A robot cart's teach pendant hangs on the front panel and is lifted off for every teaching session. This part carries its weight, so that the studs only hold it back. The panel has four M5 threads, 90 mm either side of the pendant's middle and 66.5 and 191.5 mm above its lower edge. Studs screw into them through this part, with 7 mm spacers standing on it, and keyholes in the pendant's back slip over the studs' 6 mm shoulders, which clamp this part to the panel. The pendant is 294 mm wide at its lower edge, 243 mm high and 44 mm deep and weighs 1.5 kg; a hand may press down on it with 100 N. Its cable leaves the lower edge through a 17 mm connector, 85 mm to one side of the middle. Behind the pendant nothing should show. Indoor use, 500 a year.

The weight wants a shelf and the studs want a flat plate, so one bent sheet does both: 2 mm DC01, laser-cut, tumbled and powder-coated, with a single fold and no press tool. The holes are plugged for coating: powder adds about 0.07 mm to each side and would shrink them from 5.2 to 5.06 mm, too tight for four M5 studs at once. They can't be cut much wider, because the studs' 6 mm shoulders bear on their rims. The holes' bare walls are covered by the studs, which will do indoors.

The plate is 204 mm wide, which leaves 12 mm from each 5.2 mm hole's centre to the side edge, and as much above the upper pair. It ends about 40 mm below the pendant's top and stays hidden. Toward the bottom it tapers to an 80 mm ledge, whose end is 36 mm clear of the cable connector.

The ledge reaches 42 mm from the panel. The pendant's back stands 9 mm off the panel (sheet plus spacer), so the ledge reaches under 33 of its 44 mm. With the pendant's 15 N and a hand's 100 N at the very tip, the bend sees 115 × 40 / 53 = 87 MPa, below the 140 MPa at which the softest DC01 yields.

With the pendant lifted off, the ledge's two front corners stand bare, 42 mm out of the panel and at knee height, on a cart that drives. Square ones could gash a leg, so both are rounded to 6 mm, like the plate's upper corners.

The model, in OpenSCAD:

```openscad
// Pendant bracket. The origin lies on the panel's face, 3 mm left of the pendant's middle and 110.5 mm above its lower edge.
// y is up and z points out of the panel.

$fn = 96;
eps = 0.3;

OPENING_TOP = 768;
OPENING_BOTTOM = 498;
SHEET = 2;
PENDANT = [294, 243, 44];
PENDANT_AT = [3, 644];
LEDGE = [80, 42];
HANGERS = 180;
HANGER_ROWS = [70, -55];

OPENING_Z = (OPENING_TOP + OPENING_BOTTOM) / 2;
HANGER_PLACES = [for (y = HANGER_ROWS, i = [-1, 1])
    [PENDANT_AT[0] + i * HANGERS / 2, PENDANT_AT[1] + y - OPENING_Z]];

low = PENDANT_AT[1] - PENDANT[1] / 2 - OPENING_Z + SHEET;
high = HANGER_PLACES[0][1] + 12;
half = HANGERS / 2 + 12;
corner = 6;

// The inside radius is one thickness.
inside = SHEET;
outside = inside + SHEET;

function arc(r, from, to, steps = 24) =
    [for (k = [0 : steps]) let (a = from + (to - from) * k / steps)
        [r * cos(a), outside + r * sin(a)]];

module flat() {
    hull() {
        polygon([[-LEDGE[0] / 2, low], [LEDGE[0] / 2, low], [half, low + 40], [-half, low + 40]]);
        for (i = [-1, 1])
            translate([i * (half - corner), high - corner]) circle(corner);
    }
}

// Side view of the bend and the ledge, with the bend starting at x = 0
module fold_profile() {
    polygon(concat(
        [[eps, 0]],
        arc(outside, 270, 180),
        [[-outside, LEDGE[1]], [-outside + SHEET, LEDGE[1]]],
        arc(inside, 180, 270),
        [[eps, SHEET]]
    ));
}

// the ledge's front corners, bare when the pendant is off
module ledge_outline() {
    hull() {
        translate([-LEDGE[0] / 2, -1]) square([LEDGE[0], 2]);
        for (i = [-1, 1])
            translate([i * (LEDGE[0] / 2 - corner), LEDGE[1] - corner]) circle(corner);
    }
}

module ledge() {
    intersection() {
        rotate([90, 0, 90])
            linear_extrude(LEDGE[0] + 2, center = true) fold_profile();
        translate([0, 1, 0]) rotate([90, 0, 0])
            linear_extrude(outside + 2) ledge_outline();
    }
}

// The pendant stands on its ledge; four studs in keyholes hold it against their spacers.
module pendant_bracket() {
    difference() {
        translate([PENDANT_AT[0], 0, 0]) {
            linear_extrude(SHEET) flat();
            translate([0, low, 0]) ledge();
        }
        for (p = HANGER_PLACES)  // plugged for coating
            translate([p[0], p[1], -eps]) cylinder(d = 5.2, h = SHEET + 2 * eps);
    }
}

pendant_bracket();
```
